In a recirculating ball carriage, the balls reverse through 180 degrees at each end. This part is the inner wall of one such turn.
- Balls are 3.969 mm, their centres on a 3.5 mm radius, in a path 4.4 mm across.
- The end cap holds the outer wall and a half-round seat for this part: radius 2.49, length 5.78, centred on the turn's axis.
- The steel block's flat end face lies on the axis plane and closes the seat.
- The balls enter and leave at right angles to that face, at up to 1.25 m/s, in either direction, and must meet no step.
- Grease has to get past this part, along its axis, to a second turn beside it.
- Greased, -20 to 80 °C.
- 480,000 a year.

A half spool fills the seat: radius 2.45 and length 5.7 mm, so it has 0.04 mm of play and the block's face traps it without a fastener. I choose acetal for its low friction against rolling steel, and injection moulding for 480,000 small pieces a year.

The ball groove is a ring of 2.2 mm section radius about the 3.5 mm path, which leaves a waist of 1.3 mm radius and flanges about 0.9 mm thick at the rim. Where the balls enter and leave, the groove opens by 0.25 mm at 30 degrees, so a small offset between cap and block makes no step.

The mould parts at the flat back. The flared mouths narrow the part by about 0.2 mm a side toward that face, so the mould half behind it has to form them. A groove 1 mm wide and 0.6 deep runs along this back and carries grease past the part. It leaves 0.7 mm of plastic above it at the waist.

CAD program (OpenSCAD, mm):

```openscad
// Turn guide.

$fn = 96;

RETURN_D = 4.4;
TURN_R = 3.5;
// every mouth of a ball path is opened by more than a cap can stand off
LEAD_IN = 0.25;
LEAD_IN_ANGLE = 30;
GUIDE_R = 2.45;
GUIDE_L = 5.7;
FEED_GROOVE = [1, 0.6];  // width, depth; takes the grease past this part to the second turn
LEAD_IN_L = LEAD_IN / tan(LEAD_IN_ANGLE);
eps = 0.01;

// Leads the balls from a straight into a turn.
module turn_mouth() {
    rotate([0, 90, 0])
        translate([0, 0, -eps])
            cylinder(
                h = 2 * LEAD_IN_L + eps,
                r1 = RETURN_D / 2 + LEAD_IN + eps * tan(LEAD_IN_ANGLE),
                r2 = RETURN_D / 2 - LEAD_IN
            );
}

module guide() {
    width = FEED_GROOVE[0];
    depth = FEED_GROOVE[1];

    difference() {
        // half a cylinder, waisted by the turn of the balls
        rotate([0, 0, -90])
            rotate_extrude(angle = 180)
                difference() {
                    translate([0, -GUIDE_L / 2])
                        square([GUIDE_R, GUIDE_L]);
                    translate([TURN_R, 0])
                        circle(d = RETURN_D);
                }

        for (y = [TURN_R, -TURN_R])
            translate([0, y, 0])
                turn_mouth();

        cube([2 * depth, width, GUIDE_L + 2 * eps], center = true);
    }
}

guide();
```
